- Foot of the fixed column that carries a painting robot's arm up through the middle of a turning table.
- Datum: column axis and the machined seat below.
- Seat: a recess of Ø366, 3 mm deep, round an opening of Ø310. Eight M12 threads on Ø336, every 45° from 0°. Two Ø10 dowels on the same circle at 22.5° and 202.5°, standing 12 mm proud.
- Above: a column tube of Ø273 with a 6 mm wall, square to the seat.
- The column is lowered into place through a ring of 398 mm bore.
- Cables and hoses need a clear way of 220 mm.
- Peak load: 5,000 N·m tilting, 2,000 N·m twisting, 2.3 kN weight.
- Dry, indoors, under covers. 100 a year.

The foot must spread a tilting moment from a tube to eight screws and still pass a 398 mm bore. A flat ring does this: Ø364 outside, Ø240 inside, laser-cut from S235.

It is welded to the tube first, then faced to 13 mm, drilled and reamed, so that weld distortion is cut away and the column stands square.

The worst screw sees 4 x 5,000 / (8 x 0.336) = 7.4 kN. With a 31.5 mm lever to the tube, the ring bends at about 80 MPa, well below S235's yield of 235.

The Ø13.5 screw holes have play. The two dowel holes, reamed to 10.05, set the position, so the rim can stay 1 mm clear of the recess all round. Between the tube and the M12 heads 22.5 mm remain for the weld and a socket. The bore reaches 10.5 mm inside the tube and still leaves the cables their way.

The model, in build123d:

```python
"""Column foot. The inner column is a weldment of its own, lowered through the slewing ring and then dowelled and screwed to the seat ring."""

import math
from build123d import *

SLIP = 0.05  # added to the diameter of the dowel holes
CLEAR = {3: 3.4, 4: 4.5, 5: 5.5, 6: 6.6, 8: 9, 10: 11, 12: 13.5, 16: 18}
FACING = 2
COLUMN_FLANGE = (364, 20 - FACING)
COLUMN_FOOT = 15 - FACING
WAY_D = 240
RISER_SCREW_R = 168


def polar(r, angle):
    return r * math.cos(math.radians(angle)), r * math.sin(math.radians(angle))


def circle_of(r, angles, x=0, y=0):
    return [(x + u, y + v) for u, v in (polar(r, a) for a in angles)]


def evenly(count, start=0):
    return [start + 360 * k / count for k in range(count)]


def disc(d, z0, z1, at=((0, 0),), plane=Plane.XY, mode=Mode.ADD):
    with Locations(*[plane.location * Pos(x, y, (z0 + z1) / 2) for x, y in at]):
        Cylinder(d / 2, abs(z1 - z0), mode=mode)


def drill(d, z0, z1, at=((0, 0),), plane=Plane.XY):
    disc(d, z0, z1, at, plane, Mode.SUBTRACT)


def polygon(points, plane=Plane.XY, radii=None):
    """A sketch; radii rounds the corners that it numbers."""
    left = sum(a[0] * b[1] - a[1] * b[0] for a, b in zip(points, [*points[1:], points[0]])) > 0
    with BuildSketch(plane) as sketch:
        Polygon(*(points if left else points[::-1]), align=None)
        for k, r in (radii or {}).items():
            fillet(sketch.vertices().sort_by_distance((*points[k], 0))[0], r)
    return sketch.sketch


def section(*corners, lead=0.5):
    """The half section of a turned piece from corners (diameter, z). Square outer corners get a lead-in chamfer."""
    points, outline = [Vector(d / 2, z) for d, z in corners], []
    sense = sum(a.cross(b).Z for a, b in zip(points, points[1:] + points[:1]))
    for a, b, c in zip(points[-1:] + points[:-1], points, points[1:] + points[:1]):
        u, v = (b - a).normalized(), (c - b).normalized()
        square = lead and b.X > 0 and abs(u.dot(v)) < 0.01 and u.cross(v).Z * sense > 0 and min((b - a).length, (c - b).length) > 2.5 * lead
        outline += [b - u * lead, b + v * lead] if square else [b]
    return polygon([(p.X, p.Y) for p in outline], Plane.XZ)


def ring(outside, bore, z0, z1, lead=0):
    return section((bore, z0), (outside, z0), (outside, z1), (bore, z1), lead=lead)


RISER_HOLES, RISER_DOWELS = circle_of(RISER_SCREW_R, evenly(8)), circle_of(RISER_SCREW_R, evenly(2, 22.5))
d = COLUMN_FLANGE[0]
t = COLUMN_FOOT

with BuildPart() as part:
    revolve(ring(d, WAY_D, 0, t))
    drill(CLEAR[12], 0, t, RISER_HOLES)
    drill(10 + SLIP, 0, t, RISER_DOWELS)

result = part.part
```
